Twelve M16 screws hold a robot's arm to its shoulder joint. Their heads sit in 26 mm pockets on a 210 mm circle, 2 mm below the hub's outer face. This part keeps spray and dirt out of the pockets, and comes off when the screws are checked. The hub's face has three M5 threads on a 130 mm circle, at 30°, 150° and 270°. A rib of the arm rises from the face 132 mm from the axis at its nearest. Nothing loads the part except cleaning and an occasional knock. It needn't be watertight. The maker builds 300 arms a year, with one of these on each.

A flat disc does this job. The pockets reach out to 105 + 13 = 118 mm from the axis, and the nearest rib stands at 132 mm. A diameter of 252 mm covers the pockets by 8 mm and leaves 6 mm to the rib.

I laser-cut it from 1.9 mm DC01, the same thin sheet that suits light hoods, and powder-coat it against the spray. Pressing a rim would need a tool and gain nothing, since the heads lie below the face and the disc can lie flat.

Three 5.5 mm holes match the hub's threads. They lie inside the ring of pockets, so one key opens all twelve screws to view. There is no gasket: water that creeps under the edge only reaches screw heads.

CAD program (FreeCAD, mm):

```python
"""Shoulder hub cover."""

import math
import FreeCAD as App
import Part
from FreeCAD import Vector

CLEARANCE = {4: 4.5, 5: 5.5, 6: 6.6, 8: 9, 10: 11, 12: 13.5, 16: 17.5}


def polar(radius, angle):
    return radius * math.cos(math.radians(angle)), radius * math.sin(math.radians(angle))


def bolt_circle(diameter, count, start=None):
    start = 180 / count if start is None else start
    return [polar(diameter / 2, start + 360 * k / count) for k in range(count)]


THIN = 1.9
shape = 252
t = THIN
cuts = [Part.makeCylinder(CLEARANCE[5] / 2, t + 2, Vector(x, y, -1)) for x, y in bolt_circle(130, 3, 30)]

piece = Part.makeCylinder(shape / 2, t)
piece = piece.cut(cuts)

result = piece
Part.show(result)
```
